This flexible gear wheel with 160 outside teeth of module 0.3 turns a robot joint: an oval bearing, 49.07 mm in mean diameter and 8 mm wide, pushes its open rim out by 0.28 mm at two opposite places, into a fixed ring of 162 teeth (51.1 mm at the tips, 51.8 mm at the roots). From the output flange's face, the bearing's middle is at 24.5 mm and the ring's teeth run from 19.5 to 29 mm; the flange holds the wheel with six M5 screws on a 22 mm circle, three tight 4 mm dowels on a 25 mm circle midway between screws, and a clamp plate inside the wheel, 31.5 mm across, whose 14 mm spigot passes through the wheel into the flange's bore. It carries 44 N m running, 96 at starts and 165 in emergencies, in grease, for 6,000 hours at 2,000 r/min of the bearing, and 2,000 wheels are needed yearly.

Two bends a turn make 2 × 2,000 × 60 × 6,000 = 1.4 billion cycles, so stress must stay below the endurance limit. The wheel is a thin cup of 42CrMo4 at 40 HRC.

The wall is 0.3 mm. At 165 N m its shear is 165,000 / (2π × 24.7² × 0.3) = 143 MPa. A thicker wall would lower that but bend harder. The floor grows from 0.35 to 0.6 mm toward the boss, which keeps its shear near 165 MPa. The boss is 3 mm thick, for screws and dowels.

The bent cup opens like a cone, about 0.013 mm per mm, so the teeth fall 0.014 mm per mm toward the mouth.

The boss is turned and drilled while the blank is solid. The cup is then hollowed to a thick wall, hardened, ground to size in the bore, hobbed on an arbor that fills the bore, and ground thin outside last. A hob still cuts steel of 40 HRC, while teeth cut before the quench would warp by hundredths of a millimetre, against a backlash of 0.003 mm. The life needs an endurance test.

The part in build123d (millimetres):

```python
"""Flexspline. The cup as it is cut, round and unstrained. It stands about Z with its mouth at z = -3, and meets the output flange's face at z = 25.5.
In use the oval bearing pushes its rim out by 0.28 on the long axis, and draws it in as much on the short one:
the teeth then stand 0.29 deep in the ring's on the long axis, and pass at least 0.17 clear of them on the short one."""

import math
from build123d import *

EDGE = 0.3  # usual edge break
SEAM = 0.2  # edge break of the bore at the mouth
MOUTH = 0.2  # countersink of drilled and tapped holes, a side
RATIO = 80
CUP_TEETH = 2 * RATIO
MODULE, PRESSURE_ANGLE = 0.3, 20
SHIFT = 4.9  # the profile shift that brings the teeth out to the 50.8 pitch circle of size 20
MESH_Z = 6  # the teeth run from the cup's mouth to here
CUP_TIP_D = 51.18
TOOTH_TAPER, TOOTH_TAPER_Z = 0.014, 3  # on the radius, for each mm from here to the mouth
BACKLASH = 0.003  # under 30 seconds of arc at the output; finer than the machines hold, so cup, ring and cam are measured and matched
RELIEF_D = 58
OUTPUT_BACK_Z = 25.5
OUTPUT_BORE_D = 14  # for the clamp plate's spigot
CUP_PCD = 22
CUP_N = 6
CUP_HOLE_D = 5.3
DOWEL_PCD = 25
DOWEL_N = 3
DOWEL_D = 4
DOWEL_HOLE_D = DOWEL_D - 0.01  # ground in line through cup and flange, which stay a marked pair; the m6 pins are tight in both
CUP_BORE_D, CUP_WALL = 49.07, 0.3
CUP_D = CUP_BORE_D + 2 * CUP_WALL
CUP_MOUTH_Z, CUP_MOUTH_D = -3, 49.9
TOOTH_LEAD, TOOTH_RUNOUT = 0.6, 1.5  # the teeth are bevelled at the mouth and fade into the wall
CUP_CORNER_R = 1.5  # inside, between wall and diaphragm
DIAPHRAGM_T, DIAPHRAGM_ROOT_T, TAPER_D = 0.35, 0.6, 42  # it thickens toward the boss, where the torque's shear is greatest
BOSS_D, BOSS_T, BOSS_FILLET_R = 32, 3, 1
BOSS_Z = OUTPUT_BACK_Z - BOSS_T  # the cup's floor
UP = (Align.CENTER, Align.CENTER, Align.MIN)


def polar(pcd, angle):
    return pcd / 2 * math.cos(math.radians(angle)), pcd / 2 * math.sin(math.radians(angle))


def spaced(count, start=0):
    return [start + 360 * k / count for k in range(count)]


CUP_HOLES = (CUP_PCD, spaced(CUP_N, 180 / CUP_N))
DOWEL_HOLES = DOWEL_PCD, spaced(DOWEL_N)


def at(pattern, z, flipped=False):
    """The places of a hole pattern at height z; flipped ones look toward -Z."""
    return [Location((*polar(pattern[0], a), z), (180 * flipped, 0, 0)) for a in pattern[1]]


def contour(corners):
    """A closed half section with its corners broken, as (r, z, radius of the arc that leads there, + to the left, or 0).
    A corner is (diameter, z), (diameter, z, "C", chamfer) or (diameter, z, "R", radius)."""
    points, nodes = [Vector(c[0] / 2, c[1]) for c in corners], []
    for k, (here, corner) in enumerate(zip(points, corners)):
        kind, size = corner[2:] or ("", 0)
        back, on = (points[k - 1] - here).normalized(), (points[(k + 1) % len(points)] - here).normalized()
        leg = size / math.tan(math.radians(back.get_angle(on)) / 2) if kind == "R" else size
        nodes.append((*tuple(here + back * leg)[:2], 0))
        if kind:
            nodes.append((*tuple(here + on * leg)[:2], math.copysign(size, on.cross(back).Z) * (kind == "R")))
    return nodes


def half_section(corners):
    """The sketch that a turned piece is revolved from."""
    nodes = contour(corners)
    with BuildSketch(Plane.XZ) as sketch:
        with BuildLine():
            for start, end in zip([nodes[-1], *nodes], nodes):
                if end[2]:
                    RadiusArc(start[:2], end[:2], -end[2])
                else:
                    Line(start[:2], end[:2])
        make_face()
    return sketch.sketch


def sunk_hole(d, depth=None):
    CounterSinkHole(d / 2, d / 2 + MOUTH, depth, 90)


def tooth_width(d, shift=SHIFT):
    """Thickness of the cup's involute tooth at diameter d, without backlash."""
    hob = math.radians(PRESSURE_ANGLE)
    flank = math.acos(MODULE * CUP_TEETH * math.cos(hob) / d)
    return d * ((math.pi / 2 + 2 * shift * math.tan(hob)) / CUP_TEETH + math.tan(hob) - hob - math.tan(flank) + flank)


def tooth_drop(z):
    """How much lower the cup's teeth stand at height z."""
    return TOOTH_TAPER * max(TOOTH_TAPER_Z - z, 0)


def tooth_shift(z):
    return SHIFT - tooth_drop(z) / MODULE


def tooth_outline(count, flank):
    """Corners of a toothed circle with a gap on +X, from a tooth's (diameter, width) going outward. Over so small a height the involute is straight."""
    return [polar(d, a + side * math.degrees(width / d)) for a in spaced(count, 180 / count) for side in (-1, 1) for d, width in flank[::-side]]


def cup_teeth(z):
    """The section that the hob leaves at height z, with its tips a little beyond the blank."""
    shift = tooth_shift(z)
    root_d, tip_d = MODULE * (CUP_TEETH + 2 * shift - 2.5), CUP_TIP_D - 2 * tooth_drop(z) + 0.1
    with BuildSketch(Plane.XY.offset(z)) as teeth:
        Polygon(*tooth_outline(CUP_TEETH, [(d, tooth_width(d, shift) - BACKLASH) for d in (root_d, tip_d)]), align=None)
    return teeth.sketch


CUP_SECTION = {
    "mouth": (CUP_BORE_D, CUP_MOUTH_Z, "C", SEAM),
    "rim": (CUP_MOUTH_D, CUP_MOUTH_Z),
    "teeth start": (CUP_TIP_D - 2 * tooth_drop(CUP_MOUTH_Z + TOOTH_LEAD), CUP_MOUTH_Z + TOOTH_LEAD),
    "full teeth": (CUP_TIP_D, TOOTH_TAPER_Z),
    "teeth end": (CUP_TIP_D, MESH_Z),
    "wall": (CUP_D, MESH_Z + TOOTH_RUNOUT),
    "heel": (CUP_D, BOSS_Z + DIAPHRAGM_T, "R", CUP_CORNER_R + CUP_WALL),
    "taper": (TAPER_D, BOSS_Z + DIAPHRAGM_T),
    "boss root": (BOSS_D, BOSS_Z + DIAPHRAGM_ROOT_T, "R", BOSS_FILLET_R),
    "boss": (BOSS_D, OUTPUT_BACK_Z, "C", EDGE),
    "bore front": (OUTPUT_BORE_D, OUTPUT_BACK_Z),
    "bore back": (OUTPUT_BORE_D, BOSS_Z, "C", EDGE),
    "floor": (CUP_BORE_D, BOSS_Z, "R", CUP_CORNER_R),
}

with BuildPart() as gaps:
    with Locations((0, 0, CUP_MOUTH_Z)):
        Cylinder(RELIEF_D / 2, MESH_Z + TOOTH_RUNOUT - CUP_MOUTH_Z, align=UP)
    loft([cup_teeth(z) for z in (CUP_MOUTH_Z, TOOTH_TAPER_Z, MESH_Z + TOOTH_RUNOUT)], ruled=True, mode=Mode.SUBTRACT)
with BuildPart() as cup:
    revolve(half_section([*CUP_SECTION.values()]), Axis.Z)
    for pattern, d in ((CUP_HOLES, CUP_HOLE_D), (DOWEL_HOLES, DOWEL_HOLE_D)):
        with Locations(*at(pattern, OUTPUT_BACK_Z)):
            sunk_hole(d, BOSS_T)
    add(gaps.part, mode=Mode.SUBTRACT)

result = cup.part
```
